In a turret drive, a belt pulley turns the wave generator of a strain wave reducer. The two stand 5.5 mm apart, face to face, on one axis, and this part joins them.

- Both have a 23.99 mm bore toward the gap. In each, a ball bearing of 15 x 24 x 5 mm sits 1.3 mm below the face, and should be kept there by its outer ring. That ring is 21.3 mm inside.
- A still axle of 15 mm runs through everything.
- Four M3 screws on a 30 mm circle pass from the pulley into threads in the wave generator.
- A hardened ring for a seal lip, 36 mm bore and 5.3 mm wide, must sit in the gap, concentric with the axis.

It turns at 800 rpm and passes about 0.5 N m. The wave generator wants to run true. Grease on one side, a dry belt on the other. 40 a year.

Running true decides the form: a short body with a spigot at each end, all turned about one axis. The spigots are 23.96 mm across, 0.03 mm under the bores they enter.

Each is 1.3 mm long and so ends at its bearing. With a 21 mm bore through the part, the spigot's rim touches the outer ring only, and the still inner ring and axle stay free.

The body is 5.5 mm long, to fill the gap, and 35.96 mm across, so the hardened ring slips on with 0.04 mm for retaining compound. No lip touches the hub itself, and 0.5 N m is little for four screws. Plain 6061-T6 therefore does.

The screw holes are 3.4 mm, drilled in a jig. Between spigot and rim they leave 1.3 mm of metal on each side, which the 30 mm circle dictates. Edges have 0.3 mm chamfers, to enter the bores without scraping.

The model, in build123d:

```python
"""Turret pulley hub."""

import math
from functools import cache
from build123d import *

CLEAR = {2: 2.4, 3: 3.4, 4: 4.5, 5: 5.5, 6: 6.6, 8: 9}
PLAY = 0.04
LEAD = 0.5
TRAY_Z = 21
WEB = 5
PULLEY_Z = 6
SPIGOT = 1.3
WAVE_BC = 30
LINK_SEAT = 28
TURRET_SEAT = 20.5
PULLEY_HUB_D = 36
LINK_T = 50
WAVE_GAP = {"Link": LINK_T - WEB + PULLEY_Z - LINK_SEAT, "Turret": TURRET_SEAT - TRAY_Z + PULLEY_Z}  # between wave generator and pulley
PULLEY_HUB = {name: ([(24 - PLAY, SPIGOT), (PULLEY_HUB_D - PLAY, SPIGOT + gap), (24 - PLAY, 2 * SPIGOT + gap)], [(21, 2 * SPIGOT + gap)]) for name, gap in WAVE_GAP.items()}
CUT = Mode.SUBTRACT
FLIP = Rot(180, 0, 0)


def poly(points, r=0, mode=Mode.ADD):
    points = list(points)
    if sum(a[0] * b[1] - a[1] * b[0] for a, b in zip(points, points[1:] + points[:1])) < 0:
        points.reverse()
    outline = Face(Wire.make_polygon(points))
    add(outline.fillet_2d(r, outline.vertices()) if r else outline, mode=mode)


def polar(r, angle):
    return r * math.cos(math.radians(angle)), r * math.sin(math.radians(angle))


def circle_of(d, count, start=0):
    return [polar(d / 2, start + 360 * k / count) for k in range(count)]


def revolved(points, mode=Mode.ADD):
    with BuildSketch(Plane.XZ) as half:
        poly(points)
    revolve(half.sketch, Axis.Z, mode=mode)


def contour(steps, way=1, lead=LEAD):
    """(radius, z) along a stepped outside (way 1) or bore (-1), with a lead-in on each corner that looks toward an end."""
    points, z0, sizes = [], 0, [way * d for d, _ in steps]
    for k, (d, z1) in enumerate(steps):
        first, last = (all(way * d - other > 2.5 * lead for other in rest) and lead for rest in (sizes[:k], sizes[k + 1:]))
        points += [(d / 2 - way * lead, z0), (d / 2, z0 + lead)] if first else [(d / 2, z0)]
        points += [(d / 2, z1 - lead), (d / 2 - way * lead, z1)] if last else [(d / 2, z1)]
        z0 = z1
    return points


def turned(outside, bore, lead=LEAD):
    revolved(contour(outside, 1, lead) + (contour(bore, -1, lead)[::-1] or [(0, outside[-1][1]), (0, 0)]))


def spots(points, height, plane=Plane.XY, under=False):
    """Places on a face, with z pointing out of it."""
    return [plane.location * Pos(x, y, height) * (FLIP if under else Pos()) for x, y in points]


@cache
def cutter(*profile):
    with BuildPart() as tool:
        revolved([(0, 0), *profile])
    return tool.part


def sink(places, *profile):
    tool = cutter(*profile)
    with Locations(*places):
        add(tool, mode=CUT)


def drill(places, d, depth):
    sink(places, (d / 2, 0), (d / 2, -depth), (0, -depth))


WAVE_SCREWS = circle_of(WAVE_BC, 4)
name = "Turret"

with BuildPart() as p:
    turned(*PULLEY_HUB[name], 0.3)
    drill(spots(WAVE_SCREWS, SPIGOT, under=True), CLEAR[3], WAVE_GAP[name])

result = p.part
```
